Buffer leaves each head of our piston pump upwards, at 120 mL/min and up to 5 MPa, through a part that holds the outlet check valve, clamps a purge block and takes a 10-32 coned fitting for 1/16 inch tube on top. Heights are from the floor of the head's M10x1 port: the thread runs from 1.6 to 8 mm, where the head's flat top lies; a cartridge 6 mm across, and 7 mm long with its soft end gaskets squeezed, must be pressed on the floor, and the purge block fills 8 to 22 mm, with a 10.1 mm bore and a 2 mm side passage at 15 mm. No pocket of old liquid may stay at that passage, whichever way the block faces, and the part meets salt, 1 M sodium hydroxide and 20% ethanol; 2,400 a year.

A plain side hole would feed the purge block but leave still liquid there. I send the whole flow through that space instead. A 1.5 mm bore comes up from the cartridge and leaves sideways at 13.7 mm; the way on starts at 16.3 mm on the opposite side, and 1.4 mm of solid PEEK parts the two. The liquid has to go round a 9 mm waist, which reaches the side passage at any angle.

An O-ring above the waist and one below seal the block's bore. Their grooves are 7.7 mm at the root, so 1.5 mm cord is squeezed to 1.2 mm.

The cartridge's pocket is 6.5 mm deep, so the cartridge stands 0.5 mm proud and is clamped before the valve's end can touch the floor. The 17 mm hexagon starts at 22 mm and presses the block on the head; the cartridge's soft gaskets give until it does, and the block takes the rest of the clamping force. The hexagon's top has the coned port, and the 1 mm passage below that carries 2,000 / 0.785 = 2,550 mm/s. PEEK suits the liquids, and the part is turned from rod.

The part in CadQuery (millimetres):

```python
"""Outlet check valve. A hollow bolt that holds the outlet cartridge; the whole flow sweeps its waist, which feeds the purge body."""

import math

import cadquery as cq

VALVE_DEPTH = 8
CARTRIDGE, POCKET, PROUD, VALVE_HOLE = (6, 7), 6.1, 0.5, 3.8  # a check valve cartridge is clamped between its holder and the port's floor
BANJO = (18, 32, 14)
BANJO_GROOVES, CROSS_HOLE, CROSS_Z = [(7.7, 10, 12), (7.7, 18, 20)], 1.2, (13.7, 16.3)  # the flow enters the waist low and leaves it high, opposite
OUTLET_H = 30
FINE_PASSAGE = 1
POINT = 0.3  # a drill's point is 0.3 of its diameter long


def drilled(d, depth, top=0):
    """A blind hole down from top, as (diameter, z) steps."""
    return [(d, top), (d, -depth), (0, -depth - POINT * d)]


def flat_port(d, core, thread, depth):
    return [(d, 2), (d, -thread), (core, -thread), (core, -depth)]


FINE, CONE, PILOT = (4.83, 0.794, 4.05, 5, 6.2), 9.5, (1.65, 12)  # diameter, pitch, core, thread, core depth
CHECK = (10, 1, 9, 6.4, VALVE_DEPTH)
FINE_PORT = [*flat_port(FINE[0], *FINE[2:]), (PILOT[0], -CONE), (PILOT[0], -PILOT[1])]
OUTLET_VALVE = [(8.6, PROUD), (8.6, 2.5), (10, 3.2), (10, 12.8), (9, 12.8), (9, 17.2), (10, 17.2), (10, VALVE_DEPTH + BANJO[2]), (20, VALVE_DEPTH + BANJO[2]), (20, OUTLET_H - 1), (16.5, OUTLET_H)]


def turned(steps):
    """Revolves (diameter, z) steps about z."""
    points = [(0, steps[0][1]), *[(d / 2, z) for d, z in steps if d], (0, steps[-1][1])]
    return cq.Workplane("XZ").polyline(points).close().revolve(360, (0, 0), (0, 1))


def back(tool):
    return tool.rotate((0, 0, 0), (1, 0, 0), 180)


def radial(tool, angle, r, z):
    """Turns a tool's z outward and places it at a radius, angle and height."""
    return (
        tool.rotate((0, 0, 0), (0, 1, 0), 90)
        .translate((r, 0, z))
        .rotate((0, 0, 0), (0, 0, 1), angle)
    )


def grooved(d, groove):
    """The ring that cuts an O-ring's groove (root diameter, from, to) in an outside diameter d."""
    root, z0, z1 = groove
    return cq.Workplane("XY", origin=(0, 0, z0)).circle((d + 1) / 2).circle(root / 2).extrude(z1 - z0)


OUTLET_HEX = 17  # across flats
OUTLET_BORE = 1.5
WAIST = OUTLET_VALVE[4][0]

hexagon = cq.Workplane("XY").polygon(6, OUTLET_HEX / math.cos(math.pi / 6)).extrude(OUTLET_H)
valve = turned(OUTLET_VALVE).intersect(hexagon)

for groove in BANJO_GROOVES:
    valve = valve.cut(grooved(CHECK[0], groove))

valve = (
    valve
    .cut(back(turned([(POCKET, 0), (POCKET, -CARTRIDGE[1]), *drilled(VALVE_HOLE, CARTRIDGE[1])[1:]])))
    .cut(back(turned(drilled(OUTLET_BORE, CROSS_Z[0]))))
    .cut(turned(FINE_PORT).translate((0, 0, OUTLET_H)))
    .cut(turned(drilled(FINE_PASSAGE, OUTLET_H - CROSS_Z[1])).translate((0, 0, OUTLET_H)))
)

for angle, z in zip((270, 90), CROSS_Z):
    valve = valve.cut(radial(turned(drilled(CROSS_HOLE, WAIST / 2)), angle, WAIST / 2, z))

result = valve
```
